The cabinet under our training bench has a pair of doors at the front and another at the back. This is the leaf without a lock; 200 a year.

The opening is 1,020 mm wide and 600 high, and this leaf fills half of it, its outside flush with the frame. Datum: the middle of the leaf. The hinge axis lies 258 mm to one side. Two hinges sit 226 mm above and below the middle, each with three M5 screws from outside, 18 mm apart and 17 mm in from the axis.

Students should see the equipment through a clear pane, fixed inside on four studs. Beside the hinges a stiffener, 46 mm wide, will be welded in, centred 210 mm from the middle. Near the free edge two bolts, 39 mm wide, sit 228 mm from the middle.

Complete, the leaf weighs about 3.5 kg, so each hinge sees some 20 N sideways. It must not rattle or show sharp edges.

A flat sheet this size would flap, so the door is a shallow pan: 1.2 mm DC01 steel, laser-cut, with 15 mm flanges folded up on all four sides. It measures 506 x 596 mm. That leaves 2 mm to the frame and 4 mm between the two leaves.

The window is 328 x 415 mm. It ends 20 mm from the stiffener and over 45 mm from the bolts, which leaves room for the pane to lap the sheet. Its corners have a 28 mm radius, and that leaves steel for the pane's studs: at the point where square corners would meet, a stud stands 11.6 mm from the edge.

Six 6.4 mm holes take pressed-in M5 nuts for the hinges, because 1.2 mm sheet is too thin to tap. The flanges' corners are relieved so that the folds do not collide. Open edges are broken on the router before powder coating.

The part in build123d (millimetres):

```python
"""Plain door."""

from functools import cache
from build123d import *

THIN = 1.2
DOOR_W = 506
DOOR_H = 596
DOOR_DEEP = 15
WINDOW_W, WINDOW_H, WINDOW_R, WINDOW_X = 328, 415, 28, -3
HINGE_X = -258
HINGE_Y = 226
HINGE_HOLE = 17
HINGE_PITCH = 18
HINGE_ROWS = (-HINGE_PITCH, 0, HINGE_PITCH)
DOOR_NUTS = [(HINGE_X + HINGE_HOLE, j * HINGE_Y + y) for j in (-1, 1) for y in HINGE_ROWS]
UP = (Align.CENTER, Align.CENTER, Align.MIN)
CUT = Mode.SUBTRACT
CENTRE = [(0, 0)]
CLINCH = {4: (5.4, 7.9), 5: (6.4, 8.7)}  # hole and body of self-clinching nuts


def boss(d, z0, z1, points=CENTRE, plane=Plane.XY, mode=Mode.ADD):
    with Locations(*[plane.location * Pos(x, y, min(z0, z1)) for x, y in points]):
        Cylinder(d / 2, abs(z1 - z0), align=UP, mode=mode)


def hole(d, z0, z1, points=CENTRE, plane=Plane.XY):
    boss(d, z0, z1, points, plane, CUT)


def rounded_box(w, d, r, z0, z1, points=CENTRE, mode=Mode.ADD):
    with BuildSketch(Plane.XY.offset(z0)) as sketch:
        with Locations(*points):
            RectangleRounded(w, d, r)
    extrude(sketch.sketch, amount=z1 - z0, mode=mode)


def folded(points, t, plane):
    """Section of a bent strip. The points are its outside; the metal lies to their left, with inside radii of one thickness."""
    ways = [(Vector(*b) - Vector(*a)).normalized() for a, b in zip(points, points[1:])]
    lefts = [Vector(-w.Y, w.X) for w in ways]
    mitres = [lefts[0], *[(a + b) / (1 + a.dot(b)) for a, b in zip(lefts, lefts[1:])], lefts[-1]]
    outer = [Vector(*p) for p in points]
    inner = [p + m * t for p, m in zip(outer, mitres)]
    with BuildSketch(plane) as sketch:
        with BuildLine():
            Polyline(*outer, *inner[::-1], close=True)
        make_face()
        for k, (a, b) in enumerate(zip(ways, ways[1:]), 1):
            radii = (2 * t, t) if a.cross(b).Z > 0 else (t, 2 * t)
            for corner, r in zip((outer[k], inner[k]), radii):
                fillet(sketch.vertices().sort_by_distance(corner)[0], r)
    return sketch.sketch


def pan(w, h, t, side_flange, end_flange):
    """A sheet pan on z = 0 with flanges up at x = +-w/2 and y = +-h/2, and relieved corners."""
    relief = 3 * t
    extrude(folded([(-w / 2, side_flange), (-w / 2, 0), (w / 2, 0), (w / 2, side_flange)], t, Plane.XZ), amount=h / 2 - relief, both=True)
    extrude(folded([(-h / 2, end_flange), (-h / 2, 0), (h / 2, 0), (h / 2, end_flange)], t, Plane.YZ), amount=w / 2 - relief, both=True)


@cache
def make_plain_door():
    """The outside is z = 0; the hinges are at -x."""
    with BuildPart() as door:
        pan(DOOR_W, DOOR_H, THIN, DOOR_DEEP, DOOR_DEEP)
        rounded_box(WINDOW_W, WINDOW_H, WINDOW_R, 0, THIN, [(WINDOW_X, 0)], CUT)
        hole(CLINCH[5][0], 0, THIN, DOOR_NUTS)
    return door.part


result = make_plain_door()
```
